- Two of these join a gear motor to a feed screw in a portable roughness tester, through a loose acetal disc between them. That makes 3,000 a year.
- The joint must pass torque but no thrust, and must let the two shafts lie slightly out of line.
- Datum: the end face of the shaft that carries the hub.
- Shafts: 3 mm diameter (one is 2.97), each with a flat 1 mm from the axis over at least the last 4 mm.
- Disc: 8 mm diameter, its near face 0.25 mm beyond the shaft's end. Across that face runs a slot 2 mm wide and 1.5 mm deep; the slot on the other face crosses it.
- Room: 5.1 mm from the axis all round, and 5 mm back from the shaft's end.
- Torque up to 24 N mm, both ways, at up to 120 rpm. Dry running.

The disc's crossed slots call for an Oldham coupling, so each hub needs a straight tongue that slides in its slot.

The tongue is 1.96 mm wide, which leaves 0.04 mm of play, and 1.5 mm high. With the 0.25 mm gap it enters 1.25 mm and stays 0.25 mm off the slot's floor. The disc can float endways and no thrust reaches the motor. The 3 mm bore runs right through and parts the tongue into two dogs, whose middles are about 5.4 mm apart. Each then carries 24/5.4 = 4.4 N, which acetal bears easily.

The body is 8 mm in diameter, like the disc, and 4 mm long. An M2 set screw halfway along it bears on the shaft's flat. Its thread is only 2.5 mm long, between bore and outside, so I use 7075, the stronger aluminium.

The hub is turned from bar and reamed. Both flanks of the dogs are then milled from one zero, so that they lie central to the bore.

The model, in OpenSCAD:

```openscad
// Coupling hub. Its origin lies in its back; the dogs point to +x.
// The shaft's end, the brief's datum, lies at x = 4, level with the body's front face.

$fn = 96;

COUPLING_D = 8;
SET_SCREW_D = 2;
// length of the body, and its dogs: DOG_W is the slot's width, and DOG_PLAY comes off it
HUB_L = 4;
DOG_W = 2;
DOG_H = 1.5;
DOG_PLAY = 0.04;
MOTOR_SHAFT_D = 3;
CHAMFER = 0.2;

eps = 0.01;
r = COUPLING_D / 2;
tip = HUB_L + DOG_H;

// A rod along +z from the origin, chamfered at both ends.
module chamfered_rod(d, length, c) {
    rotate_extrude()
        polygon([
            [0, 0],
            [d / 2 - c, 0],
            [d / 2, c],
            [d / 2, length - c],
            [d / 2 - c, length],
            [0, length]
        ]);
}

difference() {
    rotate([0, 90, 0])
        chamfered_rod(COUPLING_D, tip, CHAMFER);

    // the gaps on both sides of the dogs
    for (a = [0, 180])
        rotate([a, 0, 0])
            translate([HUB_L, (DOG_W - DOG_PLAY) / 2, -r - eps])
                cube([DOG_H + eps, r, 2 * (r + eps)]);

    // motor shaft
    translate([-eps, 0, 0])
        rotate([0, 90, 0])
            cylinder(d = MOTOR_SHAFT_D, h = tip + 2 * eps);

    // set screw
    translate([HUB_L / 2, 0, 0])
        cylinder(d = SET_SCREW_D, h = r + eps);
}
```
